Slides of a wire EDM press a limit switch near each end of their travel. One dog should serve every place; 300 are needed a year.

Datum: the face on which the dog is mounted, and the free top of the switch's roller.

- The roller is 12 mm in diameter and 4 mm wide. Its middle runs 8 mm in front of the mounting face, or 11 mm at some places.
- The switch has fully acted when the roller is pressed in by 3 mm; its stroke ends at 5 mm.
- The dog comes from either side at up to 16 mm/s, and may run on by 5 mm with the switch still pressed.
- The mounting faces are 50 mm long and reach 23 mm beyond the pressed roller's top. Some begin only 3 mm beyond that top. Some are iron, some thin sheet.
- The roller's spring pushes with about 20 N.
- Oil mist and some fluid reach it.

The roller has to climb gently from either side, so the dog is symmetric: a 26 mm flat between two ramps of 30°. Each ramp rises 6.9 mm. With the flat set 3 mm into the roller's path, the roller always meets a ramp and never the dog's end. The flat is far longer than the 5 mm of overrun, so the switch stays pressed.

The body is 50 mm long and 20 mm high, within the mounting faces, except that its flat stands 3 mm past the edge of some. The screws sit 12 mm from the flat, so they still have 9 mm of face there. It is 12 mm thick, which carries the roller's full width where its middle runs at 8 mm, and 3 of its 4 mm where it runs at 11 mm.

Two 4.5 mm holes, 24 mm apart, take M4 screws, into threads in iron or with nuts behind sheet. I mill the dogs from C45, which wears little under the roller, and blacken and oil them, as blackening alone hardly keeps the fluid from rusting them.

The part in OpenSCAD (millimetres):

```openscad
// Trip dog. Origin in the middle of the flat's edge on the mounting face (y = 0).
// The flat (z = 0) lies 3 mm nearer the switch than the roller's free top; +z points away from the switch.

$fn = 96;

TRIP_DOG = [50, 12, 20];  // length, thickness, height
TRIP_FLAT = 26;
TRIP_RAMP = 30;
CLEARANCE = 4.5;  // M4
SCREW_SPAN = 24;
SCREW_Z = 12;
eps = 0.01;

module dog(height) {
    length = TRIP_DOG[0];
    thickness = TRIP_DOG[1];
    rise = (length - TRIP_FLAT) / 2 * tan(TRIP_RAMP);
    translate([0, thickness, 0])
        rotate([90, 0, 0])
            linear_extrude(thickness)
                polygon([
                    [-TRIP_FLAT / 2, 0], [TRIP_FLAT / 2, 0],
                    [length / 2, rise], [length / 2, height],
                    [-length / 2, height], [-length / 2, rise]
                ]);
}

module trip_dog() {
    difference() {
        dog(TRIP_DOG[2]);
        for (x = [-SCREW_SPAN / 2, SCREW_SPAN / 2])
            translate([x, TRIP_DOG[1] + eps, SCREW_Z])
                rotate([90, 0, 0])
                    cylinder(d = CLEARANCE, h = TRIP_DOG[1] + 2 * eps);
    }
}

trip_dog();
```
